The stator core of a 750 W servo motor is a 60 mm stack of this part, and 3.6 million are needed a year. Outside, it is gripped by an aluminium housing bored 75 ±0.015 mm, which loses 0.07 mm of grip when hot and can then hold the stack by six 3 mm lugs at 30° and every 60°; inside turns an eight-pole magnet rotor, 44.5 mm across, with a field of about 0.85 T that alternates at 200 Hz. Eighteen coils of 27 turns of 0.67 mm wire must go in from the bore, two coil sides sharing each opening, and the core passes on up to 7.1 N m.

At 200 Hz solid iron would heat badly, so the core is 120 sheets of 0.5 mm M400-50A with an insulating film, stamped in a progressive die.

Eighteen coils with two sides to a slot give 18 slots. The 46 mm bore leaves 0.75 mm round the rotor. Each tooth gathers 8.0 mm of bore, so a parallel tooth 4.2 mm wide carries 8.0 x 0.85 / 4.2 = 1.6 T, close to saturation but below it. The slot ends at radius 33.5 and leaves 4 mm of back iron. Its 2.2 mm mouth lets the wires in.

The outside is 75.09 ±0.045 mm, which is 0.03 to 0.15 mm tight in the cold housing. Twelve notches of 1 mm radius lie behind teeth, where the iron is deepest: six take the welds that join the stack, and six take the housing's lugs.

The model, in build123d:

```python
"""Stator lamination. Six notches take the welds, and six the housing's stakes."""

from math import cos, radians, sin
from build123d import *

STATOR_D = 75
BORE_D = 46
SHEET_T = 0.5
SHRINK_FIT = 0.09  # tight at all tolerances when cold; the stakes hold the stack where a hot housing lets go
SLOTS, TOOTH_W, SLOT_BOTTOM = 18, 4.2, 33.5
SLOT_MOUTH, TIP_AT, WEDGE_AT = 2.2, 23.7, 24.3
WELDS, NOTCH_R, NOTCH_OUT = 6, 1, 0.3  # six notches take the welds, six more the housing's stakes


def polar(r, angle):
    return (r * cos(radians(angle)), r * sin(radians(angle)))


def ring(inside, outside):
    with BuildSketch() as sketch:
        Circle(outside / 2)
        Circle(inside / 2, mode=Mode.SUBTRACT)
    return sketch.sketch


SLOT_ANGLE = 360 / SLOTS
WELD_ANGLES = [SLOT_ANGLE / 2 + k * 360 / WELDS for k in range(WELDS)]
STAKE_ANGLES = [angle + SLOT_ANGLE for angle in WELD_ANGLES]
STATOR_NOTCHES = [polar(STATOR_D / 2 + NOTCH_OUT, angle) for angle in WELD_ANGLES + STAKE_ANGLES]
SLOT_LEAN = radians(SLOT_ANGLE / 2)
SLOT_CENTRE = (SLOT_BOTTOM + TOOTH_W / 2) / (1 + sin(SLOT_LEAN))
SLOT_R = SLOT_BOTTOM - SLOT_CENTRE


def slot_half_width(x, inset=0):
    return (x * sin(SLOT_LEAN) - TOOTH_W / 2 - inset) / cos(SLOT_LEAN)


def pear(start, inset=0):
    """A slot along +x from x = start to its round bottom, set in from the iron."""
    r = SLOT_R - inset
    x, y = SLOT_CENTRE - r * sin(SLOT_LEAN), r * cos(SLOT_LEAN)
    half = slot_half_width(start, inset)
    with BuildSketch() as shape:
        with BuildLine():
            Polyline((x, y), (start, half), (start, -half), (x, -y))
            ThreePointArc((x, -y), (SLOT_CENTRE + r, 0), (x, y))
        make_face()
    return shape.sketch


def slot_outline():
    """A whole slot with its mouth."""
    mouth, half = SLOT_MOUTH / 2, slot_half_width(WEDGE_AT)
    with BuildSketch() as slot:
        add(pear(WEDGE_AT))
        Polygon((BORE_D / 2 - 1, -mouth), (TIP_AT, -mouth), (WEDGE_AT, -half), (WEDGE_AT, half), (TIP_AT, mouth),
                (BORE_D / 2 - 1, mouth), align=None)
    return slot.sketch


with BuildPart() as sheet:
    with BuildSketch():
        add(ring(BORE_D, STATOR_D + SHRINK_FIT))
        with PolarLocations(0, SLOTS):
            add(slot_outline(), mode=Mode.SUBTRACT)
        with Locations(*STATOR_NOTCHES):
            Circle(NOTCH_R, mode=Mode.SUBTRACT)
    extrude(amount=SHEET_T)

result = sheet.part
```
